We need the bridge that carries a steered drive wheel under an indoor transfer robot of 385 kg. Datum: the steering axis and the bridge's underside.

- Below hangs a slewing bearing, 120 outside, with eight M5 screws on a 105 circle from 22.5°. Its inner ring, 85 across, must turn freely.
- An 8 mm motor lead comes up the middle and twists.
- Vertical guide rods stand at (108, 116) and (−108, −116), in bushes 32 outside.
- The steering motor stands on top at (0, 108): flange 70 square, pilot 50, four M5 on 82 at 45°. Its pinion, module 2 with 18 teeth and 40 across, goes in through the plate from above and drives a 90-tooth gear under the bearing's inner ring.
- An 8 mm pin turns below at radius 74, at +x when straight ahead. Stop it with like pins just beyond ±120°, and hold an M12 switch over its zero.

Wheel load is up to 1,900 N, with 690 N of traction at the floor, 199 mm below. We build 400 a year.

The plate is a beam between two rods 317 mm apart, with a bearing in the middle and a motor at one side. It is laser-cut from 20 mm S235: a disc of 88 radius, arms 54 wide and a lobe 76 wide for the motor.

The weakest section runs across the centre, 136 mm net and 15.5 thick: 5,450 mm³. Wheel load gives 1,900 × 0.317 / 4 = 151 N m, traction 137 N m. Simply added, they make 53 MPa.

Bearing seat, bush seats and motor pilot are bored in one set-up, so the gear centres hold. The seat is 3 deep. Inside it a relief of 92 goes 1.5 deeper and frees the inner ring. A 40 bore passes the lead.

Stop pins sit at ±127°. Two 8 mm pins touch 6.2° earlier, so the wheel stops at 120.8°.

The part in CadQuery (millimetres):

```python
"""Bridge."""

import math
import cadquery as cq

MODULE = 2
GEAR_TEETH = 90
PINION_TEETH = 18
PINION_Y = MODULE * (GEAR_TEETH + PINION_TEETH) / 2
SLEW_D = 120
SLEW_TRACK = 85
SLEW_OUTER_PCD = 105
SLEW_RECESS = 3
BRIDGE_T = 20
BRIDGE_R = 88
BRIDGE_ARM = 54
BRIDGE_LOBE = 76
BRIDGE_BORE = 40
STEER_STOP_R = 74
STEER_STOP_ANGLE = 127
STEER_PCD = 82
RODS = [(108, 116), (-108, -116)]
BUSH_D = 32
SERVO_PILOT = 50
LEAD_IN = 0.5
SIDES = (-1, 1)


def circle(pcd, count, start=0, about=(0, 0)):
    turns = [math.radians(start + 360 * k / count) for k in range(count)]
    return [(about[0] + pcd / 2 * math.cos(t), about[1] + pcd / 2 * math.sin(t)) for t in turns]


def seat_bore(body, places, d):
    """A fit, with a lead-in at its mouth."""
    return body.pushPoints(places).cskHole(d, d + 2 * LEAD_IN, 90)


SLEW_OUTER = circle(SLEW_OUTER_PCD, 8, 22.5)
STEER_SCREWS = circle(STEER_PCD, 4, 45, (0, PINION_Y))
STEER_STOPS = [circle(2 * STEER_STOP_R, 1, s * STEER_STOP_ANGLE)[0] for s in SIDES]


def make_bridge():
    arm = (
        cq.Workplane("XY")
        .slot2D(
            2 * math.hypot(*RODS[0]) + BRIDGE_ARM,
            BRIDGE_ARM,
            math.degrees(math.atan2(RODS[0][1], RODS[0][0])),
        )
        .extrude(BRIDGE_T)
    )
    lobe = (
        cq.Workplane("XY")
        .center(0, PINION_Y / 2)
        .rect(BRIDGE_LOBE, PINION_Y + BRIDGE_LOBE)
        .extrude(BRIDGE_T)
        .edges("|Z")
        .fillet(8)
    )
    # slewing ring seat, track clearance and centre bore, from below
    track_r = (SLEW_TRACK + 7) / 2
    slew = (
        cq.Workplane("XZ")
        .polyline([
            (0, 0),
            (SLEW_D / 2 + LEAD_IN, 0),
            (SLEW_D / 2, LEAD_IN),
            (SLEW_D / 2, SLEW_RECESS),
            (track_r, SLEW_RECESS),
            (track_r, SLEW_RECESS + 1.5),
            (BRIDGE_BORE / 2, SLEW_RECESS + 1.5),
            (BRIDGE_BORE / 2, BRIDGE_T),
            (0, BRIDGE_T),
        ])
        .close()
        .revolve(360, (0, 0), (0, 1))
    )
    bridge = cq.Workplane("XY").circle(BRIDGE_R).extrude(BRIDGE_T).union(arm).union(lobe).cut(slew)

    bridge = bridge.faces(">Z").workplane(origin=(0, 0, BRIDGE_T))
    bridge = seat_bore(bridge, RODS, BUSH_D)
    bridge = seat_bore(bridge, [(0, PINION_Y)], SERVO_PILOT)
    bridge = bridge.pushPoints(SLEW_OUTER + STEER_SCREWS).hole(5)
    bridge = bridge.pushPoints([(STEER_STOP_R, 0)]).hole(12)

    # the stops enter from below
    bridge = bridge.faces("<Z").workplane(origin=(0, 0, 0))
    return seat_bore(bridge, STEER_STOPS, 8)


result = make_bridge()
```
